We need a floor under the cold chamber of a centrifuge whose rotor stores 12 kJ. It joins the burst guard to the chassis and shields the mains parts below from leaks.

Take the rotor axis as x = y = 0 and the floor's underside as z = 0, with y to the rear. Four posts with M6 threads support it at x = ±88, y = ±88. The guard is a steel ring, 268 mm inside and 274 mm outside, which stands on top and must be joined permanently. The drive motor, 80 mm across, passes through the middle and sways on rubber mounts. An 8 mm drain pipe goes down at (85, -35) and an 8 mm sensor at (-75, -35). The power supply below covers x = ±65, y = 65 to 151. A steel wall stands at y = 156. The air is damp. Quantity: 4,000 a year.

The floor has to weld well to the ring and hold it in a burst, so it is S355 plate, 3 mm thick, cut flat by laser. It is zinc-coated after welding, because the heat would burn off an earlier coat.

The disc is 282 mm across. That leaves a 4 mm ledge outside the ring for a fillet weld, which keeps the inside free for the insulation.

A tongue 160 mm wide runs back to y = 154. It overlaps the power supply by 15 mm on each side and 3 mm at the rear, and stops 2 mm short of the wall. A leak then falls past the supply.

The 92 mm centre hole gives the motor 6 mm all round to sway. The drain and sensor holes are 12 mm for 8 mm parts, which leaves 2 mm all round. Four 6.6 mm holes take the post screws. Whether the joint holds in a burst remains to be tested.

The model, in OpenSCAD:

```openscad
// Guard floor.

$fn = 256;

DRAIN = [85, -35];
PROBE = [-75, -35];
PLATE = 3;
BULKHEAD_Y = 159;
POSTS = [for (x = [-88, 88], y = [-88, 88]) [x, y]];
GUARD_R = 134;
MOTOR_HOLE = 46;

ROOF_X = 80;  // half the roof's width
ROOF_Y = BULKHEAD_Y - PLATE - 2;
ROOF_R = 5;

module holes(places, d) {
    for (p = places) translate(p) circle(d = d);
}

// roof over the power supply
module roof() {
    hull() {
        translate([-ROOF_X, 0]) square([2 * ROOF_X, ROOF_Y - ROOF_R]);
        for (x = [-1, 1])
            translate([x * (ROOF_X - ROOF_R), ROOF_Y - ROOF_R]) circle(r = ROOF_R);
    }
}

linear_extrude(PLATE)
    difference() {
        union() {
            circle(d = 2 * GUARD_R + 14);
            roof();
        }
        circle(r = MOTOR_HOLE);
        holes(POSTS, 6.6);
        holes([DRAIN, PROBE], 12);
    }
```
